Eight push keys on a toy's chest need a plate to guide them and to carry the circuit board. Origin: centre of its front face; depths run into the chest.

- Keys: 15.6 across, at x ±9.6 and ±28.8, y ±9.5. Their flanges, 18.6 across with flats 17.5 apart in x, stop against the plate at depth 3. Keys must not twist.
- Surrounding rim: opening 77.4 × 38.8 at depth 7.9 and 77.2 × 38.6 at depth 0, corners R9.9; its front lip leaves 74.6 × 36 open. Its ears reach x ±43.2, backs at depth 7.9, 16 high.
- Torso groove behind those ears: rear wall at depth 9.5, from x ±40.8 outward. The plate is locked here.
- Board: face at depth 9.4, 2.6 mm holes at x ±19.2, y ±16.6 for 2.3 mm thread-forming screws. A 1 mm rubber mat on it must lie flat.
- Torso ribs behind the board: four, at x ±28.5, from y ±18.7 outward, fronts at depth 11.1, which is 0.1 mm clear of the board's back. They take the push on the keys.

A child may push any key with 50 N; the key then bottoms on the board. 100,000 a year.

The plate is a 3 mm ABS moulding, 77 by 38.4, which drops into the rim with just over 0.1 mm to spare all round and bears on its lip. The key holes are 16 mm, so a key has 0.2 mm all round.

Twist is stopped by six bars, 1.45 wide, that stand between neighbouring flats. They run on to depth 8.4 and so hold the mat down as well. Four posts, 4.5 mm at their tips, meet the board, and the screws form their own thread in them.

At each end a leg goes back to an ear 1.5 thick, which fills the 1.6 mm left between the rim's ear and the groove's wall. One groove thus locks rim and plate together without a screw. The legs are 8.0 wide where they leave the plate and taper by 3.5 degrees a side, to about 7.3 at the ears, because the mould halves shut on each other there.

These ears are the weak place under 50 N. Alone, and bearing on the wall at x ±42, the ear nearer to an outermost key would carry 50 × 70.8 / 84 = 42 N, 3.4 mm out from its leg. On a section of 7.3 by 1.5 that is 53 MPa, and ABS yields at about 40. So the ribs behind the board have to take the push; the board reaches them after 0.1 mm, about when the ears reach their wall. The ears need a push test on the outermost keys, to show that the ribs spare them.

The part in OpenSCAD (millimetres):

```openscad
// Key plate.

$fn = 96;

DRAFT = 0.6;
SLOPE = tan(DRAFT);
SHUT_OFF = 3.5;  // the draft of faces at which the halves of a mould shut on each other
SHUT_SLOPE = tan(SHUT_OFF);
PILOT = 1.9;
BOSS = 4.8;
SIDES = [1, -1];
KEY_D = 15.6;
KEY_PITCH_X = 19.2;
KEY_PITCH_Z = 19;
KEYS = [for (row = [0:1], column = [0:3]) [(column - 1.5) * KEY_PITCH_X, (0.5 - row) * KEY_PITCH_Z]];
KEY_FLATS = 17.5;
PLATE_T = 3;
PLATE_EDGE = 9.7;
PLATE_LEG_W = 8.4;
RIM_DEPTH = 7.9;
EAR_T = 1.5;
EAR_X = 43.2;
MAIN_DEPTH = 9.4;
MAT_T = 1;
MAIN_SCREWS = [for (s = SIDES, t = SIDES) [s * KEY_PITCH_X, t * 16.6]];
EPS = 0.01;

edge = 1.5 * KEY_PITCH_X + PLATE_EDGE;
ear = -RIM_DEPTH - EAR_T;

module round_the_keys(r) {
    offset(r = r) square([3 * KEY_PITCH_X, KEY_PITCH_Z], center = true);
}

// A drafted rib that hangs from the plate, w by l at the plate's underside.
module guide(w, l) {
    height = MAIN_DEPTH - MAT_T - PLATE_T + EPS;
    root = [w + 2 * SLOPE * EPS, l + 2 * SLOPE * EPS];
    tip = [root[0] - 2 * SLOPE * height, root[1] - 2 * SLOPE * height];
    translate([0, 0, -PLATE_T + EPS])
        mirror([0, 0, 1])
            linear_extrude(height, scale = [tip[0] / root[0], tip[1] / root[1]])
                square(root, center = true);
}

// A drafted boss, d across at the tip.
module post(tip, root, d = BOSS) {
    height = root - tip + EPS;
    translate([0, 0, tip])
        cylinder(h = height, d1 = d, d2 = d + 2 * SLOPE * height);
}

// A drafted hole for a screw to form its thread in.
module pilot(mouth, end, d = PILOT) {
    translate([0, 0, mouth - EPS])
        cylinder(h = end - mouth + EPS, d1 = d + 2 * SLOPE * EPS, d2 = d - 2 * SLOPE * (end - mouth));
}

// Seen from the side: y and z.
module plate_leg_outline() {
    depth = RIM_DEPTH + EAR_T;
    polygon([
        [-PLATE_LEG_W / 2, 0],
        [PLATE_LEG_W / 2, 0],
        [PLATE_LEG_W / 2 - SHUT_SLOPE * depth, -depth],
        [SHUT_SLOPE * depth - PLATE_LEG_W / 2, -depth]
    ]);
}

module leg() {
    intersection() {
        rotate([90, 0, 0])
            linear_extrude(2 * PLATE_LEG_W, center = true)
                polygon([
                    [edge - 1.9, -1],
                    [edge, -1],
                    [edge, -PLATE_T],
                    [edge + 0.06, -RIM_DEPTH],
                    [EAR_X, -RIM_DEPTH],
                    [EAR_X, ear],
                    [edge - 1.7, ear]
                ]);
        rotate([90, 0, 90])
            linear_extrude(2 * EAR_X)
                plate_leg_outline();
    }
}

difference() {
    union() {
        translate([0, 0, -PLATE_T])
            linear_extrude(PLATE_T)
                difference() {
                    round_the_keys(PLATE_EDGE);
                    for (spot = KEYS) translate(spot) circle(d = KEY_D + 0.4);
                }

        // keep the keys upright and the mat down
        for (k = [-1:1], s = SIDES)
            translate([k * KEY_PITCH_X, s * KEY_PITCH_Z / 2, 0])
                guide(KEY_PITCH_X - KEY_FLATS - 0.25, 6);

        for (spot = MAIN_SCREWS)
            translate(spot) post(-MAIN_DEPTH, -PLATE_T, BOSS - 0.3);

        leg();
        mirror([1, 0, 0]) leg();
    }

    for (spot = MAIN_SCREWS)
        translate(spot) pilot(-MAIN_DEPTH, -1.6);
}
```
